Lift motors of a spraying drone turn on this shaft, and in the lower motors a fixed 18 mm tube passes through it to carry a spray unit or an antenna. Eight per craft make 240,000 a year.

Measure z from the motor's mounting face toward the blades.

- Two ball bearings, 25 mm bore: z = 9 to 16 and 45 to 52, with a spacer between them.
- The rotor bell's hub: 24.96 mm bore, z = 52 to 67.5. It is pressed on, and it may pull the shaft outward with 184 N.
- A circlip for 25 mm shafts, 1.2 mm thick, sits below the first bearing and keeps the shaft in. It should leave a little end play.
- The blade clamp lies across at z = 70, with a 21 mm hole.

The shaft must stay between z = 0 and 70. Rain and spray run down through it.

The tube inside wants room to turn round it, and the bearings fix the outside at 25 mm. A 20 mm bore leaves 1 mm round the tube and a 2.5 mm wall.

The bell pulls outward, so a 29 mm flange, 2 mm thick, catches the hub at z = 67.5. The pull then leaves through the circlip. Its groove is 23.9 mm across and runs from z = 7.5 to 8.8, which with the 1.2 mm ring gives 0.3 mm of end play. The wall left there is 1.95 mm, and 184 N over its 134 mm² is only 1.4 MPa.

The shaft runs from z = 5 to 69.5, clear of the mount and of the clamp. A shallow relief under the flange lets the hub seat squarely.

Water and chemicals run through the bore, so I use stainless 304, passivated. It is turned from tube in one chucking, then ground to 25.01 mm for the bearings and the press fit.

CAD program (CadQuery, mm):

```python
"""Motor shaft."""

import cadquery as cq

BEARING = (25, 37, 7)  # 6805
BEARING_Z = (9, 45)
GROOVE_TOP = BEARING_Z[0] - 0.2  # end play, which outlasts the cast hub's length
SHAFT_Z = 5
SHAFT_BORE = 20
GROOVE = (23.9, 1.3)
BELL_TOP = 70

HUB_TOP = BELL_TOP - 2.5
SHAFT_D, SHAFT_FLANGE, SHAFT_TOP = BEARING[0] + 0.01, 29, HUB_TOP + 2  # k5 in the bearings

r = SHAFT_D / 2
profile = [
    (SHAFT_BORE / 2, SHAFT_Z),
    (r - 0.5, SHAFT_Z),
    (r, SHAFT_Z + 1),
    (r, GROOVE_TOP - GROOVE[1]),
    (GROOVE[0] / 2, GROOVE_TOP - GROOVE[1]),
    (GROOVE[0] / 2, GROOVE_TOP),
    (r, GROOVE_TOP),
    (r, HUB_TOP - GROOVE[1]),
    (r - 0.3, HUB_TOP - GROOVE[1]),  # relief under the flange
    (r - 0.3, HUB_TOP),
    (SHAFT_FLANGE / 2, HUB_TOP),
    (SHAFT_FLANGE / 2, SHAFT_TOP),
    (SHAFT_BORE / 2, SHAFT_TOP),
]

result = cq.Workplane("XZ").polyline(profile).close().revolve(360, (0, 0), (0, 1))
```
